At the knees and shoulders of a small robot the limb must fold far to one side. This yoke carries the limb round the servo's carrier.

All sizes are from the joint's axis, with the limb straight down.

- The carrier reaches 19 mm down, 39 mm up, 13 mm forward and 12.5 mm back.
- The limb turns 140° backward and 40° forward at the knee, 130° and 50° at the shoulder.
- Drive disc: face 25.5 mm to one side of the middle, four M3 threads on a 14 mm circle, settable in small steps.
- Bearing, 3 × 8 × 4 mm: from 24.4 to 28.4 mm on the other side, with a 9.5 mm flange, 0.9 mm thick, outermost.
- The next bracket, or at the shoulder another servo's disc, bolts on below, level, by four M3 screws on a 14 mm circle; heads up to 2.4 mm high inside the yoke.
- Each disc's centre screw goes in through the yoke; its head, 5.6 mm across and 2.4 mm high, sits on the disc's face.
- Servo stall: 1.27 N m. Yearly need: 1,200.

A straight yoke with its base 32 mm below the axis fails. At 140° the base's rear corner comes to 9.7 mm behind the axis and 31 mm up, inside the carrier. The base has to start further forward.

So both arms kink by 50° and carry the base's centre 20.6 mm forward and 27 mm down. At 140° the base then stays 22 mm behind the axis, against the carrier's 12.5 mm. At 40° to 50° forward it stays at least 22 mm ahead, against 13 mm. With the limb straight, the screw heads stay 25 mm from the axis, and the carrier's lower corner sweeps 23 mm.

The arms run square for 4 mm before they kink, so each bend is an ordinary straight one across the 25 mm strip. I use 2 mm 5052-H32, laser-cut, bent to a 2 mm inside radius and anodised.

The arms are 51 mm apart inside. Their 8.02 mm bores are reamed in line for the bearing. The four disc screws are turned by 45°, and the disc is set to match.

CAD program (OpenSCAD, mm):

```openscad
/* Oblique U. The origin is the middle of the base's outside; z is up and +y backward.
The joint's axis runs along x, at y = 20.6 and z = 27.1. */

$fn = 96;

T = 2; // sheet
BEND_R = 2; // inside radius, the least that the sheet bears
STRAP = 25; // width of the yoke's strip
BORE = 8; // middle hole of the pattern
SEAT = BORE + 0.02; // in a yoke's arm: a push fit for the bearing once it is anodised
SEAT_CHAMFER = 0.3;
PCD = 14; // circle of the pattern's four screws
HOLE = 3.2; // close clearance for M3
SPAN = 55; // over the arms
LONG_U = 50;
SPARE = 18; // spare holes, from the middle of a pattern
KINK = 50; // the oblique U's arms turn so far from square ...
KINK_RUN = 21; // ... and run on so far to the axis
OBLIQUE_CLOCK = 45; // its arms' pattern is turned
KINK_AT = T + BEND_R;
OBLIQUE_SIDE = STRAP / 2 * (1 - cos(KINK)) + KINK_RUN * sin(KINK);
OBLIQUE_U = KINK_AT + STRAP / 2 * sin(KINK) + KINK_RUN * cos(KINK);
eps = 0.01;

function arc(centre, r, from, to) =
    [for (a = [from : 2 : to]) centre + r * [cos(a), sin(a)]];

// The brackets' hole pattern.
module pattern(clock = 0, bore = BORE) {
    circle(d = bore);
    for (i = [0 : 3])
        rotate(clock + 90 * i) translate([PCD / 2, 0]) circle(d = HOLE);
}

module small_holes(places) {
    for (place = places)
        translate(place) circle(d = HOLE);
}

// Its lower side is on y = 0.
module rounded_rectangle(width, height, r) {
    offset(r = r) offset(delta = -r)
        translate([-width / 2, 0]) square([width, height]);
}

// A U of sheet, its base on y = 0.
module channel_section(span, height) {
    intersection() {
        difference() {
            rounded_rectangle(span, 2 * height, BEND_R + T);
            translate([0, T]) rounded_rectangle(span - 2 * T, 2 * height, BEND_R);
        }
        translate([-span / 2 - 1, -1]) square([span + 2, height + 1]);
    }
}

module oblique_arm() {
    half = STRAP / 2;
    tip = [OBLIQUE_SIDE, OBLIQUE_U];
    elbow = [half, KINK_AT];
    difference() {
        // rounds the inner corner at the elbow
        offset(r = -T / 2) offset(delta = T / 2)
            polygon(concat(
                [[-half, 0], [half, 0], elbow],
                arc(tip, half, -KINK, 180 - KINK),
                arc(elbow, STRAP, 180 - KINK, 180)
            ));
        translate(tip) pattern(OBLIQUE_CLOCK, SEAT);
        small_holes([tip - SPARE * [cos(OBLIQUE_CLOCK), sin(OBLIQUE_CLOCK)]]);
    }
}

module yoke_base_holes() {
    pattern();
    small_holes([[-SPARE, 0], [SPARE, 0]]);
}

module seat_chamfer() {
    translate([0, 0, -SEAT_CHAMFER - eps])
        cylinder(h = SEAT_CHAMFER + 2 * eps, r1 = SEAT / 2 - eps, r2 = SEAT / 2 + SEAT_CHAMFER + eps);
}

difference() {
    intersection() {
        rotate([90, 0, 0])
            linear_extrude(height = 4 * STRAP, center = true) channel_section(SPAN, LONG_U + STRAP);
        rotate([90, 0, 90])
            linear_extrude(height = 2 * SPAN, center = true) oblique_arm();
    }
    translate([0, 0, -eps])
        linear_extrude(height = T + 2 * eps) yoke_base_holes();
    for (side = [-1, 1])
        translate([side * SPAN / 2, OBLIQUE_SIDE, OBLIQUE_U])
            rotate([0, side * 90, 0]) seat_chamfer();
}
```
